When power fails, a 5 mm hardened pin drops parallel to a motor's axis, 30 mm from it, and must catch this ring so that the rotor stops within 70° of turn. The ring rides on a 31.95 mm hub between two flat friction linings, 42 mm outside, which let it slip at 1.8 N m. It turns inside a 64 mm bore, and the pin reaches 2.5 mm past the ring's near face. It must be light, as the pin stops it from speed before the linings slip. The yearly number is 1,500.

To catch the ring within 70° takes at least six teeth, which gives 60°. At the pin's radius that still leaves gaps of over 20 mm for a 5 mm pin to fall into while the rotor moves.

The 60° is the turn until a tooth meets the fallen pin, not until the rotor stands, so from speed the need is missed. At 3,000 rpm the motor's 270 g rotor alone holds about 6 J, which the linings take up at 1.8 N m over another 200° or so, and a stretched-out arm with its load brings several times more. No number of teeth mends that, and tighter linings would overload the gear. Before the ring is made, the 70° must be set for the catch alone, and the arm's stopping distance reckoned with the slip.

The ring is flat, so I laser-cut it from tempered 42CrMo4 sheet and bore it to 32 mm afterwards, to run true on the hub. Tempered steel resists the pin's blows and the rubbing of the linings.

At 2 mm thick it weighs about 21 g, and the pin passes right through its plane. The body is 48 mm across, wider than the linings, and the teeth reach 62 mm, 1 mm clear of the bore. Slip torque puts 1.8 N m/30 mm = 60 N on a tooth. On a root 8 mm wide that bends with about 17 MPa, far below the steel's yield of about 900 MPa. The blow is harder: at 3,000 rpm the ring itself brings about 0.5 J, and a tooth gives way at about 4.8 kN, so one such stop can bend it by 0.1 mm. It still catches the pin, but such blows add up, and how many a tooth stands must be tried before the series is made. The roots are rounded by 2 mm.

CAD program (CadQuery, mm):

```python
"""Large toothed ring. z runs from the drive's output face, so the ring lies at 102.5 to 104.5; the pin comes from above, and the upper face is the near one."""

import math
import cadquery as cq

JOINT_SIZES = dict(
    name=("Large", "Wrist"),
    # The drive: z runs from its output face toward the lid.
    gear_end=(49, 36),
    bearing=((25, 37, 7), (17, 26, 5)),  # 6805, 6803
    stator=((54, 76, 26), (31, 50, 10)),  # bore, outside, stack
    coil=((7, 9, 3), (6, 7.5, 3)),  # depth, width, overhang
    coil_trough=((12, 3), (0, 0)),  # width, depth; it takes the coils' ends in the carrier's floor
    rotor_dish=((4, 1), (0, 0)),  # how far the rotor's hub ends inside the magnets, in front and behind
    barrel=((32, 30), (22, 20.5)),  # of the brake hub: diameter, across its flats
    brake_clip=((30.3, 1.5), (21, 1.2)),  # groove and thickness, as DIN 471
    clip_land=(2.6, 2),  # beyond the groove
    brake_spring=((0.4, 2.4, 4.5, 163), (0.25, 1.5, 3.3, 50)),  # strip, fitted and free height, newtons as fitted
    preload_ring=(1.5, 1),
    brake_ring=((48, 2), (34, 1.5)),
    tooth=((62, 8), (44, 6)),  # across the tips, width
)
LARGE, WRIST = (type("Joint", (), {key: pair[k] for key, pair in JOINT_SIZES.items()}) for k in (0, 1))
BRAKE_TEETH = 6
TOOTH_ROOT = 2
RUNNING_GAP = 0.5
STEP = 1.5  # of the pilots between gear, carrier and end plate
LIP = 1  # between shaft seal and bearing
SPRING_ROOM = 1
THRUST_SHIM = 0.5
LINING = 1
for s in (LARGE, WRIST):
    s.front_bearing_at = s.gear_end - LIP
    s.floor = s.front_bearing_at + s.bearing[2]
    s.trough_at = s.floor - s.coil_trough[1]
    s.stack_at = s.trough_at + 1 + s.coil[2]
    s.stack_end = s.stack_at + s.stator[2]
    s.rotor_end = s.stack_end - s.rotor_dish[1]
    s.rear_bearing_at = s.rotor_end + 2
    s.spring_at = s.rear_bearing_at + s.bearing[2]
    s.shim_end = s.spring_at + THRUST_SHIM
    s.motor_end = s.shim_end + SPRING_ROOM + STEP
    s.barrel_at = s.motor_end + RUNNING_GAP
    s.clip_at = s.barrel_at + s.clip_land
    s.clip_end = s.clip_at + s.brake_clip[1]
    s.preload_at = s.clip_end + s.brake_spring[1]
    s.toothed_at = s.preload_at + s.preload_ring + LINING


def brake_star(s):
    """The toothed ring's outline."""
    tips, width = s.tooth
    root, thickness = s.brake_ring
    teeth = (
        cq.Workplane("XY")
        .polarArray(tips / 2, 0, 360, BRAKE_TEETH)
        .rect(tips / 2, width)
        .extrude(thickness)
    )
    return (
        cq.Workplane("XY")
        .circle(root / 2)
        .extrude(thickness)
        .union(teeth)
        .intersect(cq.Workplane("XY").circle(tips / 2).extrude(thickness))
        .edges("|Z")
        .filter(lambda e: math.hypot(e.Center().x, e.Center().y) < root / 2 + 1)
        .fillet(TOOTH_ROOT)
    )


s = LARGE

result = (
    brake_star(s)
    .cut(cq.Workplane("XY").circle(s.barrel[0] / 2).extrude(s.brake_ring[1]))
    .translate((0, 0, s.toothed_at))
)
```
